- Lies between a heated steel pump block and the aluminium plate that carries it, and keeps the block's heat out of the plate.
- Block at 80 °C, plate as low as 20 °C. No more than 25 W may pass through the piece itself.
- Datum: the middle of the needle row. The block's base reaches 13 mm in front of the row, 22 behind it and 88 to either side.
- Ten hexagonal needle hubs, 10 mm across flats and 16 apart, hang down through piece and plate. The plate's slot for them is 15 × 160 mm.
- M4 screws pass 15 mm behind the row, at ±20 and ±75 mm. Two 5 mm dowels pass on the same line at ±48.
- The pump presses down with up to 975 N. Oil may seep in.
- 120 a year.

Heat flow and pressure ask for a stiff sheet that conducts badly and doesn't creep when warm. Phenolic laminate does this, and a flat blank cut on a router, holes included, needs no further work. A laser would char its edges, and soot could fall past the needles.

It covers the block's base, 35 × 176 mm, less a slot of 15 × 160 that matches the plate's. The hubs are 11.5 mm across corners, so they pass with 1.7 mm on either side.

About 3,680 mm² remain. At 3 mm thick and roughly 0.25 W/m K, a difference of 60 K drives 18 W through it. The pump's 975 N gives only 0.3 MPa.

All six holes are 5.3 mm, for screws and dowels alike. The sheet doesn't locate anything: the dowels go through it to the block, and it has room to shift as the block grows with heat.

The model, in CadQuery:

```python
"""Pump insulator."""

import cadquery as cq

HUB_SLOT, INSULATOR_T = (15, 160), 3
PUMP_Y = 88
PUMP_FRONT = -13
PUMP_BACK = 22
HEATER_X = 15
PUMP_SCREWS, PUMP_DOWELS = [(HEATER_X, y) for y in (-75, -20, 20, 75)], [(HEATER_X, -48), (HEATER_X, 48)]

insulator = (
    cq.Workplane("XY", origin=(PUMP_FRONT, -PUMP_Y, 0))
    .box(PUMP_BACK - PUMP_FRONT, 2 * PUMP_Y, INSULATOR_T, centered=False)
    .faces(">Z")
    .workplane(origin=(0, 0, 0))
    .slot2D(HUB_SLOT[1], HUB_SLOT[0], angle=90)
    .cutThruAll()
    .pushPoints(PUMP_SCREWS + PUMP_DOWELS)
    .hole(5.3)
)

result = insulator
```
